Lift-off panels close the openings of a coated steel frame, and each is held by two quarter-turn latches that need something to grip on the posts at its left and right. The folded edge of the panel ends 20 mm behind its outer face, and the front of the latch's cam turns 26 mm behind it; the latch's axis is 80 mm from the post, and its cam is 18 mm wide and reaches 45 mm toward the post. Only hand forces act, people reach in past these points when a panel is off, and with sixteen in each machine 1600 are needed a year.

What's missing is a tab between panel and cam. The panel's edge lands on its front and the cam grips its back, so it is 6 mm thick, the distance from 20 to 26 mm. I laser-cut it from S235 and weld its short edge to the post.

The cam's tip ends 35 mm from the post. A tab 50 mm long gives it 15 mm of grip and stays well clear of the latch's barrel. With a height of 40 mm there are 11 mm to spare above and below the cam, which takes up errors in welding. If someone tugs with 200 N, the root sees 200 × 42.5 / 240 = 35 N/mm².

The two free corners are rounded to 6 mm for the sake of hands and sleeves. Top and bottom are alike, so the same tab fits left and right posts.

The part in build123d (millimetres):

```python
"""Keeper. The post's side lies on x = 0; the tab's front lies on z = 0, which is 20 behind the panel's outer face."""

from build123d import *

LATCH_IN = 80
KEEPER_H, KEEPER_T, CAM_REACH, CAM_GRIP = 40, 6, 45, 15


def span(length):
    return -length / 2, length / 2


def block(xs, ys, zs, mode=Mode.ADD):
    with Locations((xs[0], ys[0], zs[0])):
        Box(xs[1] - xs[0], ys[1] - ys[0], zs[1] - zs[0], align=Align.MIN, mode=mode)


latch_in = LATCH_IN

with BuildPart() as tab:
    block((0, latch_in - CAM_REACH + CAM_GRIP), span(KEEPER_H), (-KEEPER_T, 0))
    fillet(tab.edges().filter_by(Axis.Z).group_by(Axis.X)[-1], 6)

result = tab.part
```
